Where the lead leaves a model-car servo, it needs protection against pulling and sharp bending. The lead is flat: three PVC-covered wires side by side, each 1.2 mm thick. At one end it already carries a plug 8.3 mm wide.

It passes an upright wall 1.06 mm thick through a notch that is 2.8 mm high, 4.8 mm wide at the top with 0.8 mm corners, and 5.1 mm wide at the foot. The notch is open below until a cover closes it. The wires pass through the middle of its height. Outside there is a slot 8 mm wide, and nothing may stand out more than 2 mm. Dust and splashes should be kept out as far as possible. We fit 200,000 a year, and the line wants to slide it in without tools.

A loose sleeve could be threaded on from the free end, but it would slide along the lead and pass no pull to the wall. The relief is therefore moulded straight onto the lead in TPU, which bonds to PVC and is soft enough to seal and bend.

Three sections follow the lead. Outside, an oval nose of 6.6 × 4.4 mm tapers over 1.3 mm, so the wires bend gradually instead of over an edge. In the wall, the neck is on average 0.12 mm a side larger than the notch. It is squeezed when the cover closes, which holds it and keeps dust out. Behind the wall, a flange 6.0 × 4.0 mm and 0.6 mm thick takes a pull, so the solder joints inside don't.

The neck is 1.1 mm long for the 1.06 mm wall, so it slides in from below by hand. The gate goes on the flange, where its mark is hidden.

The part in build123d (millimetres):

```python
"""Strain relief. Its z runs outward along the lead from the case's end face; its x lies across the three wires."""

import math
from build123d import *

WALL = 1.0
WIRE_D = 1.2
NOTCH_W, NOTCH_H, NOTCH_R, NOTCH_DRAFT = 4.8, 2.8, 0.8, 3
RELIEF_W, RELIEF_H, RELIEF_PROUD = 6.6, 4.4, 1.3
RELIEF_FLANGE, RELIEF_SQUEEZE = 0.6, 0.12  # moulded onto the lead; the flange behind the wall takes a pull


def tan(angle):
    return math.tan(math.radians(angle))


def level(z):
    return Plane.XY.offset(z)


def lead_slot():
    with BuildSketch() as slot:
        SlotOverall(3 * WIRE_D, WIRE_D)
    return slot.sketch


neck = WALL + 0.1
with BuildPart() as relief:
    for z, shrink in ((0, 0), (0.55 * RELIEF_PROUD, 0.6), (RELIEF_PROUD, 2.0)):
        with BuildSketch(level(z)):
            Ellipse((RELIEF_W - 0.8 * shrink) / 2, (RELIEF_H - shrink) / 2)
    loft()
    with BuildSketch():
        RectangleRounded(NOTCH_W + NOTCH_H * tan(NOTCH_DRAFT) + 2 * RELIEF_SQUEEZE, NOTCH_H + 2 * RELIEF_SQUEEZE, NOTCH_R - RELIEF_SQUEEZE)
    extrude(amount=-neck)
    with BuildSketch(level(-neck)):
        RectangleRounded(NOTCH_W + 2 * RELIEF_FLANGE, NOTCH_H + 2 * RELIEF_FLANGE, NOTCH_R)
    extrude(amount=-RELIEF_FLANGE)
    extrude(lead_slot(), amount=2 * neck, both=True, mode=Mode.SUBTRACT)

result = relief.part
```
